A patient's good hand turns this knob to take one finger out of an exercise. It drives a small quarter-turn air valve, and must show at a glance whether the valve is open.

Take the centre of the valve body's top face as datum, z up, x along the air tube. The spindle, in ABS, ends in a flat tang 4.6 mm long (along x when open) and 2 mm thick, from z 0.1 to 5.1. The body is 12.8 mm across at the top. Its top face has a recess outside radius 4.6 mm, open at the rim and 2.8 mm deep, running from 195° to 345° counter-clockwise from x. Shutting turns the knob 90° counter-clockwise, and the knob must set both ends of that travel.

Normal torque is about 0.03 N m; misuse at a stop reaches 0.5 N m. 100,000 a year, used indoors.

Misuse is some seventeen times the working torque, so the knob passes the torque directly to the body and not through the 2 mm tang. A lug under the cap spans 60° of the 150° recess, which leaves 90° of travel. At 0.5 N m it presses with about 89 N on 1.6 x 2.5 mm, or 22 MPa, which ABS bears. The same 89 N push the tang sideways, which needs a test.

The grip is a paddle that rises 10.4 mm above its cap, which makes the knob 13 mm high from the cap's underside. At the cap it is 15.2 mm long and 7.3 mm thick, and it tapers to 2.4 mm thick at the top. It lies along the tube when open and across it when shut. Three flutes on each side leave ribs for the fingertips. The paddle stands on a round cap, 16.1 mm across and 2.6 mm thick, that covers the recess.

The socket is 0.1 mm larger than the tang each way, which leaves room for solvent cement between two ABS parts. Injection moulding forms paddle, socket and lug together, with paddle and cap drafted along the valve's axis.

CAD program (build123d, mm):

```python
"""Valve knob. z = 0 is the underside of its cap, 0.1 mm above the valve body's top face."""

from build123d import *

UP = (Align.CENTER, Align.CENTER, Align.MIN)
VALVE_D = 13
TANG_L = 4.6
TANG_T = 2
TANG_H = 5
GLUE = 0.1
KNOB_D, KNOB_DISC, KNOB_H, KNOB_RIB_PITCH = 15.5, 2.6, 13, 4.4
STOP_AT, STOP_LUG, STOP_H = 195, 60, 2.6


def sector(inner, outer, start, angle):
    with BuildSketch() as piece:
        with BuildLine():
            near, far = CenterArc((0, 0), inner, start, angle), CenterArc((0, 0), outer, start, angle)
            Line(near @ 0, far @ 0)
            Line(near @ 1, far @ 1)
        make_face()
    return piece.sketch


with BuildPart() as knob:
    with BuildSketch(Plane.YZ):
        Polygon((-4, 1), (4, 1), (1.2, KNOB_H), (-1.2, KNOB_H), align=None)
    extrude(amount=KNOB_D, both=True)
    with BuildSketch(Plane.XZ) as paddle:
        Polygon((-KNOB_D / 2, 0), (KNOB_D / 2, 0), (KNOB_D / 2 - 0.8, KNOB_H), (0.8 - KNOB_D / 2, KNOB_H), align=None)
        fillet(paddle.vertices().group_by(Axis.Y)[-1], 2.5)
    extrude(amount=KNOB_D, both=True, mode=Mode.INTERSECT)
    Cone(KNOB_D / 2, KNOB_D / 2 - 0.3, KNOB_H, align=UP, mode=Mode.INTERSECT)
    for side in (1, -1):  # three flutes leave the ribs
        with Locations(Pos(0, side * 4.2, KNOB_DISC - 1) * Rot(side * 7, 0, 0)), GridLocations(KNOB_RIB_PITCH, 0, 3, 1):
            Cylinder(1.8, KNOB_H, align=UP, mode=Mode.SUBTRACT)
    with BuildSketch(Plane.XZ) as cap:
        Polygon((0, 0), (KNOB_D / 2 + 0.3, 0), (KNOB_D / 2 + 0.2, KNOB_DISC), (0, KNOB_DISC), align=None)
    revolve()
    Box(TANG_L + GLUE, TANG_T + GLUE, TANG_H + 0.4, align=UP, mode=Mode.SUBTRACT)
    extrude(sector(4.8, VALVE_D / 2, STOP_AT, STOP_LUG), -STOP_H)

result = knob.part
```
